The stator core of a ten-pole servo motor is an 80 mm stack of identical sheets; this is the sheet. Measured from the shaft axis, the rotor reaches a 52.4 mm radius and the housing's bore is 165 mm in diameter, on which the core must sit tight by 0.25 mm. Each pole carries 1.7 mWb at up to 125 Hz, and peak torque is 70 N m. There are twelve coils, one to a tooth, each of thirty turns of 1.9 mm wire laid by a 5 mm nozzle. Moulded end pieces locate on every tooth with a 4.9 x 2.9 mm peg at 75.5 mm radius. The motor must run smoothly at creep speed, so slot mouths should be narrow. At 20,000 motors a year, the presses deliver 3.2 million sheets.

A 3 mm slot mouth keeps the torque smooth but shuts out the 5 mm nozzle, so the sheet is a chain. The yoke is sheared behind every slot up to a 0.6 mm hinge at the rim, with a 1.2 mm eye beside it. One joint is cut right through. Opened straight, the shoes stand about 17 mm apart, and the nozzle passes.

Teeth are 16 mm wide: 1.7 mWb through 16 x 80 mm is 1.3 T, below saturation. The bore is 106 mm, which leaves 0.6 mm to the rotor, and the outside is 165.25 mm for the tight fit.

The sheet is 0.5 mm M400-50A. Thinner sheet would lose less, but at 125 Hz it doesn't repay 229 pieces a core. A progressive die makes the sheet from varnished strip, which bonds the stack. Four grooves in the rim guide the stacking, and a fifth takes the weld at the open joint.

CAD program (CadQuery, mm):

```python
"""Stator lamination."""

import math
import cadquery as cq

STATOR_D = 165
SLOTS, STATOR_BORE, SHRINK_FIT = 12, 106, 0.25
SHEET = 0.5
TOOTH_W, SHOE_ROOT, SHOE_TIP, SLOT_FLOOR, SLOT_MOUTH, SLOT_CORNER = 16, 55.6, (53.3, 12.6), 72.4, 3, 0.5
HINGE_WEB, HINGE_EYE, SHEAR_GAP = 0.6, 1.2, 0.02
PEG_AT = 75.5
PEG_L = 5
PEG_W = 3
STACK_GROOVE_W, STACK_GROOVE_DEPTH = 2.7, 1.8


def lean(depth, degrees):
    return depth * math.tan(math.radians(degrees))


def turn(point, degrees):
    x, y = point
    c, s = math.cos(math.radians(degrees)), math.sin(math.radians(degrees))
    return (x * c - y * s, x * s + y * c)


HALF_SLOT = 180 / SLOTS
STACK_GROOVE = [(STATOR_D / 2 + out, side * STACK_GROOVE_W / 2) for out, side in ((-STACK_GROOVE_DEPTH, -1), (0.8, -1), (0.8, 1), (-STACK_GROOVE_DEPTH, 1))]
HINGE_R = (STATOR_D + SHRINK_FIT - HINGE_EYE) / 2 - HINGE_WEB
JOINT_ANGLES = [HALF_SLOT * (2 * k + 1) for k in range(SLOTS)]
SEAM_ANGLE = JOINT_ANGLES[SLOTS // 2]
GROOVE_ANGLES = [0, 90, 180, 270, SEAM_ANGLE]  # four for the rails of the stacking fixture, and one for the weld of the open joint
HINGE_EYES = [turn((HINGE_R, 0), a) for a in JOINT_ANGLES if a != SEAM_ANGLE]


def both_sides(points):
    """From points beside one tooth, in that tooth's frame, the whole run round the slot that lies along +x."""
    half = [turn(p, -HALF_SLOT) for p in points]
    return half + [(x, -y) for x, y in half[-2::-1]]


def slot_outline():
    mouth = [turn((x, -SLOT_MOUTH / 2), HALF_SLOT) for x in (STATOR_BORE / 2 - 2, turn(SHOE_TIP, -HALF_SLOT)[0])]
    return both_sides([*mouth, (SHOE_ROOT, TOOTH_W / 2), (SLOT_FLOOR, TOOTH_W / 2), (SLOT_FLOOR, lean(SLOT_FLOOR, HALF_SLOT))])


# the corners at the shoe and at the floor lie wide of the mouth
slot = (
    cq.Workplane("XY")
    .polyline(slot_outline())
    .close()
    .extrude(SHEET)
    .edges("|Z")
    .filter(lambda e: abs(e.Center().y) > SLOT_MOUTH)
    .fillet(SLOT_CORNER)
)
groove = cq.Workplane("XY").polyline(STACK_GROOVE).close().extrude(SHEET)

lamination = (
    cq.Workplane("XY")
    .circle((STATOR_D + SHRINK_FIT) / 2)
    .circle(STATOR_BORE / 2)
    .extrude(SHEET)
)
for a in JOINT_ANGLES:
    lamination = lamination.cut(slot.rotate((0, 0, 0), (0, 0, 1), a))
for a in GROOVE_ANGLES:
    lamination = lamination.cut(groove.rotate((0, 0, 0), (0, 0, 1), a))

result = (
    lamination
    # for the insulators' pegs
    .polarArray(PEG_AT, 0, 360, SLOTS)
    .slot2D(PEG_L, PEG_W)
    .cutThruAll()
    .pushPoints(HINGE_EYES)
    .circle(HINGE_EYE / 2)
    .cutThruAll()
    # the sheared joints
    .polarArray((HINGE_R + SLOT_FLOOR) / 2, HALF_SLOT, 360, SLOTS)
    .rect(HINGE_R - SLOT_FLOOR, SHEAR_GAP)
    .cutThruAll()
)
```
